- Stands at the right of the mouth of a battery bay, guides a 19 kg battery drawer past it and takes two of the drawer's screws.
- Datum: middle of the case's lower front edge; x right, y back, z up.
- Bay floor: top at z 1.2. Bay roof: underside at z 223.9. An M3 screw comes through each, at x 37.5, y 41, reaching in by up to 4.8 mm.
- Drawer plate: back face at y 31.2; M3 screws at x 37.5, z 48 and 190, reaching in by 4 mm.
- Drawer side: x 33.5; leave at least 0.5 mm of play.
- Case cover: inner face at x 42.8. A guide rail starts behind, at y 49.2.
- Loads: half the drawer's weight, 95 N, sideways when the case is tipped over; about 50 N of pull on each plate screw.
- Indoors; the drawer rubs past it. 2,000 a year.

Threads are needed in three faces, and there are only about 9 mm between drawer and cover. A folded sheet would need nuts on three sides and lose its stiffness to them, so I take solid flat bar, 8 x 16 mm, in mild steel.

The bar fills the height from floor to roof, 222.7 mm. It leaves 0.6 mm to the drawer and 0.7 mm to the cover. If the whole 95 N fell on its middle, the stress would be 95 x 222.7 / 4 / 171 = 31 MPa and the deflection about 0.15 mm, so it would not reach the cover.

All four M3 holes are blind and 8 mm deep, more than any of the screws reaches. Each has a small countersink to start the screw.

Bar stock needs only sawing, then drilling and tapping in a jig. Zinc plating protects it, also where the drawer rubs.

CAD program (OpenSCAD, mm):

```openscad
// Bay post.

$fn = 96;

T = 1.2;  // sheet of the case
RUNNER_H = 4.5;
BULKHEAD_Y = 31.2;
BLOCK_H = 94;
PAD_T = 12;
SHIELD_T = 0.5;
LID_X = 33.5;
TRAY_Z0 = T + RUNNER_H;
ROW_PITCH = T + BLOCK_H + PAD_T + SHIELD_T;
DECK_Z = TRAY_Z0 + T + ROW_PITCH;
TRAY_Z1 = DECK_Z + ROW_PITCH;
GUIDE_X = LID_X + 0.6;
POST_W = 8;
POST_L = 16;
POST_TAP = 8;
POST_SINK = 4.2;
POST_X = 37.5;  // its screws
POST_Y = 41;
PARTITION_Z = TRAY_Z1 + 1.6;

eps = 0.01;

// Screw hole down from z = 0, with a 90 degree countersink
module csk_hole(d, csk_d, depth) {
    translate([0, 0, -depth])
        cylinder(d = d, h = depth + eps);
    translate([0, 0, -csk_d / 2])
        cylinder(r1 = 0, r2 = csk_d / 2 + eps, h = csk_d / 2 + eps);
}

module post() {
    difference() {
        translate([GUIDE_X, BULKHEAD_Y, T])
            cube([POST_W, POST_L, PARTITION_Z - T]);

        translate([POST_X, POST_Y, T])
            rotate([180, 0, 0])
                csk_hole(3, POST_SINK, POST_TAP);

        translate([POST_X, POST_Y, PARTITION_Z])
            csk_hole(3, POST_SINK, POST_TAP);

        for (z = [48, 190])
            translate([POST_X, BULKHEAD_Y, z])
                rotate([90, 0, 0])
                    csk_hole(3, POST_SINK, POST_TAP);
    }
}

post();
```
